This part makes a steel plier handle comfortable to squeeze.

- The handle is a channel 10 mm wide with 1.5 mm walls, open towards the opposite handle. Measured from the pliers' pivot, it is 12 mm deep at 24 mm, 9.5 mm deep at 60 mm, and ends at 100 mm.
- A spring leg inside the channel reaches 23.5 mm from the pivot; keep clear of it.
- A small latch, turning 17 mm along the handle, comes to rest against the grip's front edge, which should lie between 24 and 25 mm.
- The palm or fingers press with up to 250 N. No steel rim may be felt.
- It must not slide off or turn, with damp hands, indoors.
- 200,000 are needed each year.

The hand squeezes on the channel's back, but fingertips that curl round the handle would meet two 1.5 mm steel rims, so the skin has to wrap them as well as the outside. I use soft PVC, moulded over the finished handle so that it cannot turn and its front edge lands where the latch needs it, 24.3 mm from the pivot.

The skin is about 1.1 mm thick over the back, the flanks, the rims and down the inner flanks. Its lips are rounded at 1.1 mm. That makes the grip about 12.4 mm wide and leaves a groove along the open side instead of a solid filling, which saves material and cooling time.

The flanks have 0.5° of draft. For most of the length the groove's floor is bare steel, because the handle sits there on the mould's core. Near the tip the skin covers the floor too and closes round the end.

The part in CadQuery (millimetres):

```python
"""Grip."""

from math import cos, radians, sin, tan
import cadquery as cq

SHEET = 1.5
WIDTH = 10  # of the steel handle
CORNER = 2.5 * SHEET  # outside radius from web to flank
TAIL = 106  # end of the channel before its rim is trimmed
BACK, BELOW, ABOVE = TAIL + 5, -20, 36  # where the lines run out
WEB = [(13.8, 15.6, 0), (35.5, 23.5, 90), (85, 26, 100), (BACK, 30.2, 0)]
RIM = [(-2.6, -14.9, 0), (21.4, 6.5, 35), (42, 13.8, 90), (86, 17.3, 60), (97, 20.2, 9), (103, ABOVE, 0)]
COAT = 1.1
GRIP_START = 24.3
HANDLE_SLOPE = 10
FLANK_TOP, FLANK_FOOT = 18, 5  # heights at the grip's start where the skin is thinnest, outside and inside
GROOVE_CORNER = 1.5
DRAFT = 0.5  # moulded over the handle instead of dipped
SEAT_END = 90  # up to here the groove's floor is bare: the handle sits on the mould's core


def outline(corners, half_width, grow=0):
    """A plate through corners (x, z, radius), made larger all round by grow; the first corner is sharp."""
    profile = cq.Workplane("XZ", origin=(0, half_width, 0)).moveTo(*corners[0][:2])
    for before, corner, after in zip(corners, corners[1:], corners[2:] + corners[:1]):
        point, radius = cq.Vector(*corner[:2]), corner[2]
        back = (cq.Vector(*before[:2]) - point).normalized()
        ahead = (cq.Vector(*after[:2]) - point).normalized()
        setback = radius / tan(back.getAngle(ahead) / 2)
        start, end = point + back * setback, point + ahead * setback
        profile = profile.lineTo(start.x, start.y)
        if radius:
            profile = profile.tangentArcPoint((end.x, end.y), relative=False)
    profile = profile.close()
    if grow:
        profile = profile.offset2D(grow)
    return profile.extrude(2 * half_width)


def under_web(grow, half_width=WIDTH):
    """All that lies under the web's face."""
    return outline(WEB + [(BACK, BELOW, 0), (WEB[0][0], BELOW, 0)], half_width, grow)


def over_rim(grow=0):
    """All that lies over a lever's rim."""
    return outline(RIM + [(RIM[0][0], ABOVE, 0)], WIDTH, grow)


def shoulders(body):
    """The edges where a body's top meets its flanks."""
    return body.edges().filter(lambda e: e.Center().z > FLANK_TOP - CORNER and e.BoundingBox().xlen > 1)


def channel(inset=0):
    """The body inside a lever's skin; with inset = SHEET, the room in the channel."""
    return shoulders(under_web(-inset, WIDTH / 2 - inset)).fillet(CORNER - inset)


def grown_handle(grow, level, end=TAIL):
    """A handle's body with its flanks grown by grow; the flanks have draft about the height level."""
    foot, head = (WIDTH / 2 + grow + (level - z) * tan(radians(DRAFT)) for z in (0, ABOVE))
    section = cq.Wire.makePolygon(
        [cq.Vector(GRIP_START, y, z) for y, z in ((-foot, 0), (foot, 0), (head, ABOVE), (-head, ABOVE))],
        close=True,
    )
    slope = radians(HANDLE_SLOPE)
    along = cq.Vector(cos(slope), 0, sin(slope)) * (end - GRIP_START)
    return cq.Workplane(obj=cq.Solid.extrudeLinear(section, [], along))


def coated_handle():
    """Grip and handle as one body, with the groove between two rounded lips."""
    rim, inside = over_rim(COAT), -SHEET - COAT
    skin = grown_handle(COAT, FLANK_TOP).intersect(under_web(COAT))
    groove = grown_handle(inside, FLANK_FOOT).intersect(under_web(inside))
    body = (
        shoulders(skin).fillet(CORNER + COAT)
        .cut(shoulders(groove).fillet(GROOVE_CORNER))
        .intersect(rim)
    )

    rim_face = rim.val().Shells()[0]
    lips = body.edges("not |Y").filter(
        lambda e: rim_face.distance(cq.Vertex.makeVertex(*e.positionAt(0.5).toTuple())) < 1e-3
    )
    seat = grown_handle(inside, FLANK_FOOT, SEAT_END).intersect(channel(SHEET))
    return lips.fillet(COAT).cut(seat)


lever = channel().cut(channel(SHEET)).intersect(over_rim())

result = coated_handle().cut(lever)
```
